Two cylindrical cells, 18.6 mm in diameter and 65 mm long with 0.5 mm edge radii, lie side by side in a battery, facing opposite ways. Their steel cans differ by one cell's voltage, up to 4.2 V, and no fuse protects a contact between them. Something must keep the cans apart for good and hold the pair together while strips are welded across their ends; those strips set the cells' axes 19.1 mm apart. Paste later fills the groove below, up to 3 mm under the plane of the axes. 50,000 pairs are built a year.

A spacer with adhesive on both faces does both jobs. Insulating paper is tough against a rubbing can, and a die cuts it from roll as a plain rectangle.

The gap is 19.1 - 18.6 = 0.5 mm, so the paper is 0.5 mm thick. It is 6 mm high, centred on the plane of the axes. At its upper and lower edges the round cans have already moved about 1.5 mm apart, so more height would add little. The lower edge also ends where the paste begins.

The length is 64 mm. That leaves 0.5 mm at each end, where the cans' edge radii start, and keeps the paper from standing out under the welded strips. Corners have a 1 mm radius.

The part in CadQuery (millimetres):

```python
"""Cell barrier. Keeps the two cans apart, which differ by one cell's voltage."""

import cadquery as cq

BARRIER_L, BARRIER_H, BARRIER_T = 64, 6, 0.5
PAD_R = 1

barrier = (
    cq.Workplane("XY")
    .rect(BARRIER_H, BARRIER_L)
    .extrude(BARRIER_T)
    .edges("|Z")
    .fillet(PAD_R)
)

result = barrier
```
